- Second of three bones in a robotic finger; 40 a year.
- Datum: middle joint at (0, 0), x toward the palm, y toward the fingertip.
- It turns on steel sleeves of 4.95 mm at (0, 0) and (0, 32), each with 6.6 mm of running length.
- A coupler drives it by an M2 screw at (-6, -17.5), on the upper face. This face must be 6.5 above the sleeves' flanges.
- A guard screw, M2, at (3, 24.5) catches the fingertip if its link is off.
- The first bone carries a stop lug on a 6 mm radius about (0, 0): 3 wide, with round ends whose centres are 25° apart (54° overall), centred 80° from +y toward the back when the joint is straight. It rises 4.1 above the flanges. This part must stop against it at -19° and 94° of bend.
- A knock puts 285 N on the lug.
- Keep it light: an elastic tube lifts the finger.

Weight and the stop pull in opposite directions here. I mill the segment from acetal: it is light, and it runs well on a greased steel sleeve.

The plate is only 4 mm thick, with round bosses 2.5 mm deep at both joints. They give the sleeves 6.5 mm of bearing length, and the middle one gives depth for the stop. The lug needs a pocket 4.4 mm deep, which would cut right through the bare plate. With the boss, a 2.1 mm roof remains.

The pocket is an arc 3.4 mm wide on the lug's radius, and its two ends set the angles of -19° and 94°. A 285 N knock presses on about 3 x 4 mm of pocket end, or some 25 MPa.

From the 9.3 mm radius hub the outline tapers to the coupler's eye and to the end joint. Both sleeve bores are reamed to 5 mm. The M2 heads are countersunk, so neighbouring links pass over them.

CAD program (FreeCAD, mm):

```python
"""Middle segment. z = 0 is the plate's near face; the bosses hang below it."""

import math
import FreeCAD as App
import Part
from FreeCAD import Vector

M2 = 2
CLEAR = {M2: 2.2}
BREAK = 0.3  # edge break and lead-in
SINK_D = 4.5  # 90 degree seat of an M2 countersunk head
PLATE = 4  # thickness of this segment's plate and of the first bone's
SHEET = 1.2


class FINGER:
    first = 44
    second = 32
    ground = (23.5, 19)
    apex = (-6, -17.5)
    coupler = 30.5
    guard = (3, 24.5)
    boss = 2.5
    side = 1
    opens = -15
    closes = 42
    stop = -80


HUB_R = 9.3
LUG_R = 3.2
END_R = 6.5
HUB_BOSS_R, END_BOSS_R = 9, 5.5
PLAY = 0.1
SLEEVE_D = 5
SLEEVE_FLANGE = 0.5
BEARING_FLANGE = 0.8
BEARING_FLOAT = 0.2
SHIM_T = 0.2
STOP_R, STOP_W, STOP_ARC, STOP_ENGAGED, STOP_ROOM = 6, 3, 25, 2.7, 0.2  # the lug: radius, width, degrees, least reach into its pocket; room round it
UP, DOWN = Vector(0, 0, 1), Vector(0, 0, -1)


def arc(centre, r, start, end):
    """An anticlockwise arc between two angles in radians."""
    return Part.ArcOfCircle(Part.Circle(centre, UP, r), start, end).toShape()


def belt(circles):
    """The outline that runs anticlockwise round circles (x, y, r)."""
    following = circles[1:] + circles[:1]
    outs = []
    for (xa, ya, ra), (xb, yb, rb) in zip(circles, following):
        outs.append(math.atan2(yb - ya, xb - xa) - math.acos((ra - rb) / math.hypot(xb - xa, yb - ya)))
    edges = []
    for (xa, ya, ra), (xb, yb, rb), out, next_out in zip(circles, following, outs, outs[1:] + outs[:1]):
        a = Vector(xa + ra * math.cos(out), ya + ra * math.sin(out), 0)
        b = Vector(xb + rb * math.cos(out), yb + rb * math.sin(out), 0)
        edges.append(Part.LineSegment(a, b).toShape())
        edges.append(arc(Vector(xb, yb, 0), rb, out, next_out))
    return Part.Face(Part.Wire(edges))


def rim(part, z):
    """All edges of the flat faces at height z."""
    return [e for e in part.Edges if abs(e.BoundBox.ZMin - z) < 1e-3 and abs(e.BoundBox.ZMax - z) < 1e-3]


def arc_slot(start, end, width):
    """A stop's outline about a pivot, between two headings."""
    a, b = math.radians(90 - end), math.radians(90 - start)
    first = Vector(STOP_R * math.cos(a), STOP_R * math.sin(a), 0)
    last = Vector(STOP_R * math.cos(b), STOP_R * math.sin(b), 0)
    return Part.Face(Part.Wire([
        arc(Vector(0, 0, 0), STOP_R + width / 2, a, b),
        arc(last, width / 2, b, b + math.pi),
        arc(Vector(0, 0, 0), STOP_R - width / 2, a, b),
        arc(first, width / 2, a + math.pi, a + 2 * math.pi),
    ]))


def bores(places, d):
    """Through holes along z."""
    return [Part.makeCylinder(d / 2, 100, Vector(x, y, -50)) for x, y in places]


def countersink(place, way):
    """A screw hole with a 90 degree seat, from its mouth into the plate."""
    seat = Part.makeCone(SINK_D / 2, 0, SINK_D / 2, place, way)
    return seat.fuse(Part.makeCylinder(CLEAR[M2] / 2, 2 * PLATE, place, way))


def turn(point, flex):
    """A point of a segment that is flexed toward the palm by so many degrees."""
    return App.Rotation(UP, -flex).multVec(Vector(*point))


def heading(way):
    return math.degrees(math.atan2(way.x, way.y))


def meet(a, ra, b, rb, side):
    """Where a lever of length ra about a and a link of length rb about b close their loop."""
    span = b - a
    length = span.Length
    return a + turn(span * (ra / length), side * math.degrees(math.acos((length ** 2 + ra ** 2 - rb ** 2) / (2 * length * ra))))


def bend(g, flex):
    """The middle joint's angle."""
    p = turn((0, g.first), flex)
    apex = meet(p, Vector(*g.apex).Length, Vector(*g.ground), g.coupler, g.side)
    second = heading(apex - p) - heading(Vector(*g.apex))
    return (second - flex + 180) % 360 - 180


def far_side(g):
    """Height of this segment's upper face above the underside of the first bone's plate."""
    return 2 * PLATE + SLEEVE_FLANGE + g.boss


def hub_top(g):
    return far_side(g) - SHEET - SHIM_T - BEARING_FLANGE - BEARING_FLOAT


def stop_top(g):
    """Height of the stop lug's top above the same underside."""
    return max(hub_top(g), PLATE + SLEEVE_FLANGE + STOP_ENGAGED)


def pocket_depth(g):
    return stop_top(g) - PLATE - SLEEVE_FLANGE + PLAY + STOP_ROOM


def stop_pocket(g):
    """The outline of the second segment's pocket, whose ends meet the stop lug open and closed."""
    reach = STOP_ARC / 2 - math.degrees(STOP_ROOM / STOP_R)
    return arc_slot(g.stop - bend(g, g.closes) - reach, g.stop - bend(g, g.opens) + reach, STOP_W + 2 * STOP_ROOM)


g = FINGER
segment = belt([(*g.apex, LUG_R), (0, 0, HUB_R), (0, g.second, END_R), (0, 0, HUB_R)]).extrude(Vector(0, 0, PLATE))
for y, r in ((0, HUB_BOSS_R), (g.second, END_BOSS_R)):
    segment = segment.fuse(Part.makeCylinder(r, g.boss, Vector(0, y, -g.boss)))
segment = segment.removeSplitter()
for bore in bores([(0, 0), (0, g.second)], SLEEVE_D):
    segment = segment.cut(bore)
segment = segment.makeChamfer(BREAK, rim(segment, -g.boss) + rim(segment, PLATE))
segment = segment.cut(countersink(Vector(*g.guard, PLATE), DOWN))
segment = segment.cut(countersink(Vector(*g.apex, 0), UP))
pocket = stop_pocket(g).extrude(Vector(0, 0, pocket_depth(g)))
pocket.translate(Vector(0, 0, -g.boss))
segment = segment.cut(pocket)

result = segment
Part.show(result)
```
